- Top of a drone motor's rotor: joins shaft, magnet ring and propeller. Up to 10,360 rpm, 0.2 N m, 12.5 N of thrust.
- Datum: motor axis, z 0 on the motor's mounting seat.
- Shaft: 6.53 press seat above an 8.5 collar whose top is at z 18.6.
- Propeller hub: 24.5 across, clamps down on the bell at z 23.
- Steel ring: 43 outside, top at z 20.5, bore 41; below z 16.4 the bore is 40.
- Fourteen magnets, 7 wide and 1.5 thick, are bonded in the 40 bore with their tops at z 16.6; they need equal spacing.
- Fixed windings reach z 19.1 at radius 16; the fixed bearing tube ends at z 17.
- The gap between magnets and stator is about 0.5, and the winding needs cooling air.
- 4,000 a year.

Run-out eats straight into the 0.5 mm gap. The ring's spigot, the shaft's bore and the collar face are therefore turned in one holding. 7075 is strong enough for a thin web and two press fits.

The web is 1.8 mm thick, so its underside at z 21.2 clears the windings by 2.1 mm. A 12 mm hub thickens it to 4.4 mm where the propeller clamps it against the collar. The bore is 6.5 mm, a 0.03 mm press. The spigot is 0.08 mm over the ring's bore, with a 1.6 mm wall.

The spigot ends in a comb 1.5 mm high. Its fourteen notches are 7.1 mm wide and space the magnets while the adhesive sets, so no separate jig is needed. Six 7 mm holes through the web let air pass over the windings. The bell matches the ring at 43 mm, with a 1.4 mm chamfer on top.

CAD program (FreeCAD, mm):

```python
"""Bell."""

import FreeCAD as App
import Part
from FreeCAD import Vector

EDGE = 0.3
BELL_D = 43
BELL_TOP = 23
BELL_WEB = 1.8
BELL_RIM = 20.5
BELL_SPIGOT = 16.6
BELL_HUB_D = 12
BELL_CHAMFER = 1.4
RING_BORE = 41
SPIGOT_WALL = 1.6
RING_PRESS = 0.08
YOKE_BORE = 40
BELL_VENTS, BELL_VENT_R, BELL_VENT_D = 6, 15, 7
POLES = 14
MAGNET_ARC = 20
COMB_D, COMB_Z, COMB_NOTCH = YOKE_BORE - 0.2, BELL_SPIGOT - 1.5, 7.1  # the spigot ends in a comb that spaces the magnets
SEAT_D = 6.5
SEAT_Z = 18.6


def turned(points):
    """An outline (radius, z) turned about z."""
    outline = [Vector(x, 0, z) for x, z in points]
    face = Part.Face(Part.makePolygon(outline + outline[:1]))
    return face.revolve(Vector(0, 0, 0), Vector(0, 0, 1), 360)


r, spigot, hub, bore, c = BELL_D / 2, (RING_BORE + RING_PRESS) / 2, BELL_HUB_D / 2, SEAT_D / 2, EDGE
web = BELL_TOP - BELL_WEB
bell = turned([(bore, BELL_TOP), (r - BELL_CHAMFER, BELL_TOP), (r, BELL_TOP - BELL_CHAMFER), (r, BELL_RIM), (spigot, BELL_RIM), (spigot, BELL_SPIGOT + c),
               (spigot - c, BELL_SPIGOT), (COMB_D / 2, BELL_SPIGOT), (COMB_D / 2, COMB_Z), (spigot - SPIGOT_WALL, COMB_Z), (spigot - SPIGOT_WALL, web),
               (hub, web), (hub, SEAT_Z), (bore + c, SEAT_Z), (bore, SEAT_Z + c)])

vent = Part.makeCylinder(BELL_VENT_D / 2, 2 * BELL_TOP, Vector(BELL_VENT_R, 0, 0))
vents = [vent.rotated(Vector(0, 0, 0), Vector(0, 0, 1), i * 360 / BELL_VENTS) for i in range(BELL_VENTS)]
bell = bell.cut(vents)

notch = Part.makeBox(3 * SPIGOT_WALL, COMB_NOTCH, BELL_SPIGOT - COMB_Z,
                     Vector(spigot - SPIGOT_WALL - 1.5 * SPIGOT_WALL, -COMB_NOTCH / 2, COMB_Z))
notches = [notch.rotated(Vector(0, 0, 0), Vector(0, 0, 1), MAGNET_ARC / 2 + i * 360 / POLES) for i in range(POLES)]
bell = bell.cut(notches).removeSplitter()

result = bell
Part.show(result)
```
